A sheet-metal belt guard hangs in the slot between two thick walls of a robot's turret. Four of these parts hold it, two on each side.

What is fixed:
- The guard's side plate is 2 mm aluminium. Its outer face is 45.5 mm from the wall.
- The joint to the guard is permanent; the joint to the wall is undone from the wall's far side with an M6 screw, which reaches 12 mm into the part.
- Moving links pass 7 mm from the part's axis when the arm is pressed into its end stop.
- Loads are small: the guard's weight and a hand leaning on it.
- The guard must end up centred without measuring.

Robots built: 150 a year, so 600 of these.

The links leave a 7 mm radius, so the post is Ø12 bright bar, with no turning on that diameter. That keeps 1 mm to the links and 3 mm of wall round an M6 thread.

The thread is 14 mm deep for a screw that enters 12 mm. The shoulder-to-face length is 45.5 mm, and the wall end is faced to it in the lathe after sawing, so four equal posts centre the guard between the walls by themselves.

At the guard's end the bar is turned down to a spigot Ø8 × 1.5 mm. It drops into a hole in the side plate and places the post for welding without a jig. Being 0.5 mm shorter than the plate is thick, it leaves a small recess for the weld.

The alloy is 6061, which welds to the guard's aluminium sheet. Paint goes on after welding.

The part in CadQuery (millimetres):

```python
"""Guard post. Its spigot places it on the guard's side plate for welding. z = 0 lies on that plate's outer face, and z points to the wall."""

import cadquery as cq

PITCH = {3: 0.5, 4: 0.7, 5: 0.8, 6: 1, 8: 1.25, 10: 1.5, 12: 1.75, 16: 2}
TAP_DRILL = {3: 2.5, 4: 3.3, 5: 4.2, 6: 5, 8: 6.8, 10: 8.5, 12: 10.2, 16: 14}
SLOT_HALF = 68.5
GUARD_HALF = 23
GUARD_POST_D = 12
GUARD_SPIGOT = (8, 1.5)

GUARD_POST_L, GUARD_POST_TAP = SLOT_HALF - GUARD_HALF, 14

post = (
    cq.Workplane("XY")
    .circle(GUARD_POST_D / 2)
    .extrude(GUARD_POST_L)
    .edges("%CIRCLE")
    .chamfer(0.3)
    .faces("<Z")
    .workplane()
    .circle(GUARD_SPIGOT[0] / 2)
    .extrude(GUARD_SPIGOT[1])
    .faces("<Z")
    .edges()
    .chamfer(0.3)
    .faces(">Z")
    .workplane()
    .cboreHole(TAP_DRILL[6], 6, GUARD_POST_TAP, GUARD_POST_TAP + 3 * PITCH[6])
)

result = post
```
